A small laser head needs a light cover that also guides its cooling air; it hangs at the front of a moving slide and may be pushed rearward by a hand with 100 N. From the foot of the head's rear plane, with y forward negative, a back plate 8 mm thick fills x = -29 to 28.4, z = 2.8 to 147.2, with a channel 41 mm wide and 4 mm deep down the middle of its front for the fan and heat sink, and M3 threads in its left edge at y = -4, z = 75 and 138. A 40 mm square fan at z = 65 to 75, centred on y = -24, blows down through a heat sink of the same outline, and the diode's two leads, each 1.6 mm thick, climb close in front of it; the lens below is 14 mm across at y = -14, with its tip at z = 6. A supply lead enters from the left in a grommet with a 6.6 mm neck at y = -33, z = 122, already threaded on the lead; frame posts pass at x = -33 and 33, and reach up to z = 59.5 when the head is at its lowest. One is needed.

For a single cover with thin walls, vents and an inner rib, printing from nylon powder needs no tool. PA12 with 2.5 mm walls comes to about 78 g. The shell is 63 mm wide, which leaves 1.5 mm to the posts on each side, and is open at the back so that it slides over the finished head.

Air enters through five slots in the left wall above the fan. A 2 mm rib round the fan parts this room from the outlet, or the fan would draw its own warm air back. It leaves 0.5 mm at each side of the fan and 2.5 mm in front, where the diode's leads pass: about 140 mm² against the outlet's 452 mm², so some warm air still returns. A strip of soft foam 3 mm thick on the fan's front, laid over the leads, closes the wide gap. The air leaves through a 24 mm hole round the lens, so the beam and the air share one opening.

The lead's slot is open to the back, so the cover comes off without unplugging the lead. Two M3 screws hold it to the back plate's edge. The rib also bears on the back plate and takes part of a hand's push; the wall and screws are still to be tested under 100 N.

The part in CadQuery (millimetres):

```python
"""Head housing."""

import cadquery as cq

CLEARANCE = {3: 3.4, 4: 4.5, 5: 5.5, 6: 6.6, 8: 9.0}

FAN_W = 40
FAN_T = 10
HEAD_W, HEAD_D, HEAD_H, HEAD_WALL = 63, 56, 150, 2.5  # origin at the foot of its back; a light shell, as it hangs at the front of the slide
ROOM_W, ROOM_D, ROOM_H = HEAD_W - 2 * HEAD_WALL, HEAD_D - HEAD_WALL, HEAD_H - 2 * HEAD_WALL
BACK_Y = -8
BACK_T = 4
CHANNEL_W = FAN_W + 1
SINK_AT, SINK_Y = 15, -BACK_T - FAN_W / 2
SINK_H = 50
BARREL_Y = 10
LENS_Y = SINK_Y + BARREL_Y
DRIVER_AT = 122
HOUSING_SCREWS_H, VENTS_H, VENTS_Y, VENT_W, AIR_OUT_D = (75, 138), tuple(DRIVER_AT + 8 * k for k in (-3, -2, -1, 1, 2)), (-46, -14), 4.8, 24  # the screws' heads pass over the frame posts
GROMMET_Y, GROMMET_SLOT = -33, 6.4  # at the end of a slot that is open to the back
BAFFLE_T, BAFFLE_AT = 2, SINK_AT + SINK_H + FAN_T / 2
NOTCH_Y = SINK_Y - FAN_W / 2 - 2.5

head_room = (
    cq.Workplane("XY", origin=(0, -ROOM_D, HEAD_WALL))
    .box(ROOM_W, ROOM_D, ROOM_H, centered=(True, False, False))
    .edges("|Y")
    .fillet(2)
)

head_vents = (
    cq.Workplane("YZ", origin=(-HEAD_W / 2, 0, 0))
    .pushPoints([(sum(VENTS_Y) / 2, z) for z in VENTS_H])
    .box(VENTS_Y[1] - VENTS_Y[0], VENT_W, HEAD_WALL, centered=(True, True, False))
    .edges("|X")
    .fillet(2)
)

slot_y = (GROMMET_Y - GROMMET_SLOT / 2, GROMMET_SLOT)
slot_outline = (
    cq.Sketch()
    .rect(slot_y[1] - slot_y[0], GROMMET_SLOT)
    .vertices()
    .fillet(GROMMET_SLOT / 2 - 0.01)
)
lead_slot = (
    cq.Workplane("YZ", origin=(-HEAD_W / 2, sum(slot_y) / 2, DRIVER_AT))
    .placeSketch(slot_outline)
    .extrude(HEAD_WALL)
)

# a rib round the fan parts the vents' room from the outlet's
baffle = cq.Workplane("XY", origin=(0, -ROOM_D, BAFFLE_AT - BAFFLE_T / 2)).box(
    ROOM_W, ROOM_D + BACK_Y, BAFFLE_T, centered=(True, False, False)
)
fan_notch = cq.Workplane("XY", origin=(0, NOTCH_Y, BAFFLE_AT - BAFFLE_T / 2)).box(
    CHANNEL_W, BACK_Y - NOTCH_Y, BAFFLE_T, centered=(True, False, False)
)

housing_screw_holes = (
    cq.Workplane("YZ", origin=(-HEAD_W / 2, 0, 0))
    .pushPoints([(BACK_Y / 2, z) for z in HOUSING_SCREWS_H])
    .circle(CLEARANCE[3] / 2)
    .extrude(HEAD_WALL)
)
air_out = (
    cq.Workplane("XY", origin=(0, LENS_Y - 2, 0))
    .circle(AIR_OUT_D / 2)
    .extrude(HEAD_WALL)
)

housing = (
    cq.Workplane("XY", origin=(0, -HEAD_D, 0))
    .box(HEAD_W, HEAD_D, HEAD_H, centered=(True, False, False))
    .cut(head_room)
    .cut(head_vents)
    .cut(lead_slot)
    .union(baffle.cut(fan_notch))
    .cut(housing_screw_holes)
    .cut(air_out)
)

result = housing
```
